- The tongue of a bought quarter-turn latch. One kind serves two places in a tissue processor: the filter door and the flap before the wax baths.
- Datum: the latch's axis, and the outer face of the door or flap.
- Spindle: 7 mm square. Its shoulder is 18 mm behind the face, the square ends 2.8 mm further back, and an M5 button screw with a 2.75 mm head clamps the tongue.
- Filter door: the tongue catches behind a folded edge 35 to 39.5 mm from the axis, its rear 17 mm behind the face. A fixed panel stands 24.5 mm behind the face.
- Flap: it catches behind a lip that begins 40 mm from the axis, its rear likewise 17 mm back.
- Motion: 90° between shut and free.
- Load: allow a 50 N tug on a knob left shut.
- Up to 65 °C, wax and solvent vapour. 800 a year.

Reach decides this part. The flap's lip begins 40 mm from the axis, and the folded edge beside the filter door ends at 39.5 mm. A tongue of 50 mm reaches about 10 mm past both points, so one part serves both.

It is 3 mm thick. The spindle's square ends at 2.8 mm, so the screw clamps the tongue and not the spindle. Tongue and screw head together take 5.75 mm of the 6.5 mm before the fixed panel.

The weakest section is beside the square hole, where 10.8 mm of the 18 mm width is left. A 50 N tug gives 50 x 40 / (10.8 x 3² / 6) = 123 MPa, below the yield of 304 at about 205 MPa. The hole is 7.2 mm square, an easy fit on the spindle.

A flat laser-cut blank does the whole job, with no bends. Both ends are round and the edges tumbled, since it may rub on the sheet that it turns behind. Stainless steel needs no coating, which that rubbing would wear off.

The part in build123d (millimetres):

```python
"""Latch cam. Turns behind the folded edge or the lip.

The origin is on the latch's axis, at the spindle's shoulder, 18 mm behind the outer face of the door or flap; +Z looks out toward the knob.
"""

from build123d import *

CUT = Mode.SUBTRACT
CAM_T = 3
CAM_REACH = 50


def block(x0, x1, y0, y1, z0, z1, mode=Mode.ADD):
    with Locations(((x0 + x1) / 2, (y0 + y1) / 2, (z0 + z1) / 2)):
        Box(abs(x1 - x0), abs(y1 - y0), abs(z1 - z0), mode=mode)


def slab(shape, z0, z1, places=((0, 0),), mode=Mode.ADD, taper=0):
    """An outline, raised from z0 to z1 at each place."""
    solid = Solid.extrude_taper(shape.face(), (0, 0, z1 - z0), taper) if taper else Solid.extrude(shape.face(), (0, 0, z1 - z0))
    with Locations(*places):
        add(Pos(0, 0, z0) * solid, mode=mode)


def oblong(length, width, radius):
    with BuildSketch() as sketch:
        SlotOverall(length, width) if 2 * radius == width else RectangleRounded(length, width, radius)
    return sketch.sketch


reach = CAM_REACH

with BuildPart() as part:
    slab(oblong(reach + 9, 18, 9), -CAM_T, 0, [((9 - reach) / 2, 0)])
    block(-3.6, 3.6, -3.6, 3.6, -CAM_T, 0, CUT)

result = part.part
```
